Design the insulating piece that closes a plug's contact block from behind. Datum: the plug's insert face; everything lies behind it. Angles run anticlockwise, seen from the front.

- **Five 20 mm barrels**, evenly spaced from 0° on a 42.5 mm circle, end at 53 mm. Their last 3 mm has flats 17 mm apart, parallel to the radius. They must not turn, and each pushes back with 80 N.
- **Conductors** up to 50 mm² enter 12 mm bores on a 37.5 mm circle.
- **Terminal plates** have tails 4 × 0.6 mm that slide radially across the barrels' rear faces, out to 13.5 mm from the barrel's centre.
- **Central pilot barrel:** 8 mm, ends at 69 mm, with a radial M3 screw at 64 mm, facing 108°. Its conductor, up to 2.5 mm², enters a 3.5 mm bore from behind, 0.75 mm off centre, away from the screw.
- **Insulating tubes** round the barrels end at 50.4 mm. Between neighbouring barrels, barriers 1.8 mm thick run on to 53 mm.
- **Housing:** three 8 mm bosses end at 17 mm, on a 66 mm circle at 36°, 180° and 324°, for 3.5 mm screws with 6.6 mm heads.

The grip leaves 81 mm across. The screws must be out of reach of stray strands. 20,000 a year.

Five barrels push back with 400 N, so the cover is glass-filled, flame-retardant polyamide. It is injection moulded as a 3 mm plate, 79 mm across.

Shallow sockets, 17.4 mm across their flats, take the barrel ends and stop them turning. Chamfered mouths help five barrels enter together. Grooves let the terminal plates' tails slide.

The housing's bosses end far in front of the plate. Three hollow wells reach 36 mm forward to them, with 3 mm ends under the screw heads. The screw at 180° carries the most, 179 N. Each head lies deep in a 7.4 mm bore, away from loose strands.

Behind the plate, five funnels narrow from 14.5 to 12.5 mm and lead the stranded cores into the 12 mm bores.

A central tower surrounds the longer pilot barrel. Its slot is open to the rear, so it moulds without a slide. The pilot's screw stands in the slot and keeps that pin from turning.

The model, in CadQuery:

```python
"""Carrier cover. It traps and keys the barrels, guides the conductors and hides its screws in wells.

The plug's insert face, the brief's datum, is at z = 215; the rear is toward -z.
"""

from math import cos, radians, sin, tan
import cadquery as cq

DRAFT = 0.6
PLAY, EDGE = 0.2, 0.5
POLES, PIN_CIRCLE_R = 5, 42.5 / 2
SCREW_CIRCLE_R, SCREW_ANGLES = 33, (36, 180, 324)  # uneven, so the carrier fits one way
BOSS_END = 198
BARREL_D, BARREL_END, FLATS, FLATS_L = 20, 162, 17, 3
WIRE_OFFSET = 2.5
PLATE_T = 0.6
PLATE_W = 4
PLATE_X = 2.5
TAIL_L = 11
TAIL_Z = BARREL_END - PLAY
PILOT_BARREL_D, PILOT_END, PILOT_TURN = 8, 146, 108
PILOT_WIRE_D = 3.5
PILOT_CLAMP_D = 3
PILOT_CLAMP_Z = 151
TUBE_WALL = 2.2
SOCKET_WALL = 1.1
COVER_R, COVER_T, ENTRY_D, FUNNEL_L = 39.5, 3, 12.5, 5
WELL_D, WELL_BORE, SCREW_HOLE = 11, 7.4, 3.9
COVER_FRONT = BARREL_END - 2 * PLAY
COVER_BACK = COVER_FRONT - COVER_T
TUBE_END = COVER_FRONT + FLATS_L
POLE_ANGLES = [360 / POLES * k for k in range(POLES)]  # earth, L1, L2, L3, N


def draft(height):
    return height * tan(radians(DRAFT))


def around(radius, angles):
    return [(radius * cos(radians(a)), radius * sin(radians(a))) for a in angles]


def discs(d, z, places=((0, 0),)):
    return cq.Workplane("XY", origin=(0, 0, z)).pushPoints(places).circle(d / 2)


def turned(body, angle):
    return body.rotate((0, 0, 0), (0, 0, 1), angle)


def tail_groove():
    """The pressure plates' tails slide in it."""
    length = PLATE_X + TAIL_L + EDGE
    return (
        cq.Workplane("XY", origin=(PIN_CIRCLE_R + length / 2, 0, TUBE_END))
        .rect(length, PLATE_W + 4 * PLAY)
        .extrude(TAIL_Z - PLATE_T - PLAY - TUBE_END, taper=DRAFT)
    )


POLE_PLACES = around(PIN_CIRCLE_R, POLE_ANGLES)
SCREW_PLACES = around(SCREW_CIRCLE_R, SCREW_ANGLES)
entries = around(PIN_CIRCLE_R - WIRE_OFFSET, POLE_ANGLES)
tower_end, well = PILOT_END - PLAY - 2, BOSS_END - COVER_FRONT

cover = discs(2 * COVER_R, COVER_FRONT).extrude(-COVER_T, taper=DRAFT)
socket = discs(BARREL_D + 2 * PLAY, COVER_FRONT, [(PIN_CIRCLE_R, 0)]).extrude(FLATS_L).intersect(
    cq.Workplane("XY", origin=(PIN_CIRCLE_R, 0, COVER_FRONT))
    .rect(2 * BARREL_D, FLATS + 2 * PLAY)
    .extrude(FLATS_L)
)
cover = cover.union(
    discs(BARREL_D + 2 * (PLAY + SOCKET_WALL), COVER_FRONT, POLE_PLACES).extrude(FLATS_L, taper=DRAFT)
)
for angle in POLE_ANGLES:
    cover = cover.cut(turned(socket, angle))
rims = [edge for face in cover.faces(">Z").vals() for edge in face.innerWires()[0].Edges()]
cover = cover.newObject(rims).chamfer(EDGE)
for angle in POLE_ANGLES:
    cover = cover.cut(turned(tail_groove(), angle))

# Conductor funnels
cover = cover.union(discs(BARREL_D, COVER_BACK, entries).extrude(-FUNNEL_L, taper=DRAFT))
cover = cover.cut(discs(ENTRY_D + 2, COVER_BACK - FUNNEL_L, entries).extrude(COVER_T + FUNNEL_L, taper=7))

# Screw wells
cover = cover.union(discs(WELL_D + 2 * draft(well), COVER_FRONT, SCREW_PLACES).extrude(well, taper=DRAFT))
cover = cover.cut(discs(WELL_BORE + 2 * draft(well), COVER_BACK, SCREW_PLACES).extrude(well, taper=DRAFT))
cover = cover.cut(discs(SCREW_HOLE, BOSS_END, SCREW_PLACES).extrude(-well))

# Tower over the pilot's terminal, slotted for its screw
cover = cover.union(
    discs(PILOT_BARREL_D + 2 * TUBE_WALL, COVER_BACK).extrude(tower_end - COVER_BACK, taper=DRAFT)
)
cover = cover.cut(
    discs(PILOT_BARREL_D + 3 * PLAY, COVER_FRONT).extrude(PILOT_END - PLAY - COVER_FRONT, taper=DRAFT)
)
cover = cover.cut(discs(PILOT_WIRE_D + 1.5, tower_end).extrude(COVER_T))
half = PILOT_CLAMP_D / 2 + PLAY
slot = (
    cq.Workplane("YZ")
    .polyline([
        (half + PLAY, tower_end),
        (half, PILOT_CLAMP_Z + half),
        (-half, PILOT_CLAMP_Z + half),
        (-half - PLAY, tower_end),
    ])
    .close()
    .extrude(PILOT_BARREL_D)
)
cover = cover.cut(turned(slot, PILOT_TURN))

result = cover
```
